An operator sets a cutter's depth by turning a knob, 2 mm a turn, and needs to see at a glance how far it has gone. A pointer with a line across it slides 20 mm beside this scale.

Datum: midway between two M4 threads, 40 mm apart along the travel, in a flat steel surface.

- The pointer's line travels from 10 mm before the datum to 10 mm after it.
- The pointer's near edge is 7.65 mm to the right of the threads. Its slot starts at 7.5 mm.
- The flat surface ends 11 mm to the left of the threads.
- Button-head screws, 7.6 mm across, must not hide any mark.
- It must stay readable under oil and wiping, and its zero must allow a small correction.
- 300 a year.

One mark for each turn of the knob is the useful division; finer reading is the knob's job. That makes 11 marks, 2 mm apart, over 20 mm. Every second one is 6 mm long and the others 4 mm, so the eye can count them.

The strip is 0.8 mm aluminium 5052, 16 × 50 mm. It ends 0.5 mm short of the pointer's slot, with the marks on that side. A laser engraves them 0.3 mm deep and cuts the outline in the same set-up, and anodising follows. Engraved marks outlast print under oily rags.

The holes are 4.5 mm for M4 screws, which lets the strip shift 0.25 mm either way to set the zero. The screw heads end 6 mm from the nearest mark.

The model, in OpenSCAD:

```openscad
// Depth scale. The origin is the middle of the strip's underside, 1 mm to the left of the datum; x runs right, toward the pointer, and y along the travel.

$fn = 96;

DEPTH = 20;
SIDES = [1, -1];  // after and before the datum, along the travel
THICKNESS = 0.8;
eps = 0.01;

// A strip with engraved ticks across it; every second one is longer.
module make_scale(width, length, count, step, mark) {
    difference() {
        translate([-width / 2, -length / 2, 0])
            cube([width, length, THICKNESS]);
        for (k = [0 : count - 1])
            translate([mark[0], (k - (count - 1) / 2) * step, THICKNESS])
                cube([mark[1] - 2 * (k % 2), 0.3, 0.6], center = true);
    }
}

difference() {
    make_scale(16, 50, DEPTH / 2 + 1, 2, [4, 6]);
    for (s = SIDES)
        translate([1, s * 20, -eps])
            cylinder(h = THICKNESS + 2 * eps, d = 4.5);
}
```
